The lever in question turns a solenoid's pull into the forward push that engages a starter's pinion.

Datum: a 5 mm pivot pin held in two lugs 24.7 mm apart. On one side, 14.7 mm away, a 5 mm rod with an 11 mm head pulls back by 8.5 mm; the underside of the head rests 10.25 mm ahead of the pin's axis. On the other side, 20.3 mm away, is the axis of a 16.6 mm shaft. A loose washer on it, 24.4 mm across flats and 1 mm thick, has its rear face level with the pin at rest. Push it forward by about 12 mm and keep it from turning.

The rod's end works in a tunnel 13.5 mm wide. The washer resists with up to 92 N, so the rod pulls with about 130 N. Grease, −30 to +90 °C. 200,000 a year; keep it cheap.

A travel of 12 mm from 8.5 asks for arms in the ratio 1.4, so I take 21 and 15 mm. Both ends carry half-round pads of 6 mm radius on their front side, which roll on washer and rod head as the lever swings 16 degrees each way.

Cheapness points to one moulding, in nylon with 30% glass. At 92 N the fork's two arms are worst just beside the hub: 92 × 15.4 mm over two sections of 3 × 6.9 mm gives about 30 MPa, which this nylon bears when warm.

The fork is open, 17.6 mm wide, to pass over the shaft, and the rod's slot is 5.4 mm wide. Low cheeks 25.2 mm apart stand beside the washer's flats and stop it turning. The hub is 11.2 mm across with a 5.2 mm bore, a 3 mm wall that matches the arms. The sides have 1 degree of draft from the middle, and a slide forms the bore.

The model, in CadQuery:

```python
"""Shift lever."""

import cadquery as cq

HELIX = (12, 14.1, 16.6)
ROD_ARM = 15
FORK_ARM = 21
PAD_R = 6
PIVOT_D = 5
LEVER_W = 23.6
HUB_R = 5.6
SHIFT_WASHER = (HELIX[2] + 0.8, 24.4, 1)
ROD_D = 5


def parted(*points):
    """A convex outline raised both ways from the parting plane, narrowing by 1 degree on the way."""
    return cq.Workplane("XY").polyline(points).close().extrude(PAD_R + 1, taper=1).mirror("XY", union=True)


half, fork_end, rod_end = LEVER_W / 2, -FORK_ARM - 3, ROD_ARM + 2.5
throat, slot, cheek = HELIX[2] / 2 + 0.5, ROD_D / 2 + 0.2, SHIFT_WASHER[1] / 2 + 0.4

# side view: a bar with a round pad on top of each end
side = (
    cq.Workplane("XZ")
    .polyline([(fork_end - 1, -1.2), (0, -4.8), (rod_end + 1, -3), (rod_end + 1, 2.5), (0, 3), (fork_end - 1, 2.5)])
    .close()
    .extrude(LEVER_W, both=True)
)
for x in (-FORK_ARM, ROD_ARM):
    pad = (
        cq.Workplane("XZ")
        .moveTo(x - PAD_R, 0)
        .threePointArc((x, PAD_R), (x + PAD_R, 0))
        .close()
        .extrude(LEVER_W, both=True)
    )
    side = side.union(pad)

# plan view: the fork arm steps out to its cheek along a slope, which runs on into the arm
slope_end = -9 + (half - throat) * 4 / (cheek + 2 - half)
fork_arm = parted((-13, throat), (0, throat), (0, half), (-13, half)).union(
    parted((fork_end, throat), (slope_end, throat), (-13, cheek + 2), (fork_end, cheek + 2))
)
rod_arm = parted((0, slot), (rod_end, slot), (rod_end, 5), (rod_end - 3, 6), (0, 6))
arms = fork_arm.union(rod_arm).mirror("XZ", union=True).intersect(side)

# a round hub of one wall joins the four arms
hub = (
    cq.Workplane("XZ")
    .circle(HUB_R)
    .extrude(LEVER_W, both=True)
    .intersect(parted((-2 * HUB_R, -half), (2 * HUB_R, -half), (2 * HUB_R, half), (-2 * HUB_R, half)))
)
body = hub.union(arms)

for y in (cheek + 0.9, -cheek - 0.9):
    x0, x1 = fork_end + 1.2, -FORK_ARM + 3
    rib = (
        cq.Workplane("XY", origin=((x0 + x1) / 2, y, 1))
        .slot2D(x1 - x0 + 1.8, 1.8)
        .extrude(PAD_R + 1.2, taper=0.7)
    )
    body = body.union(rib)

pivot = cq.Workplane("XZ").circle((PIVOT_D + 0.2) / 2).extrude(LEVER_W, both=True)
result = body.cut(pivot)
```
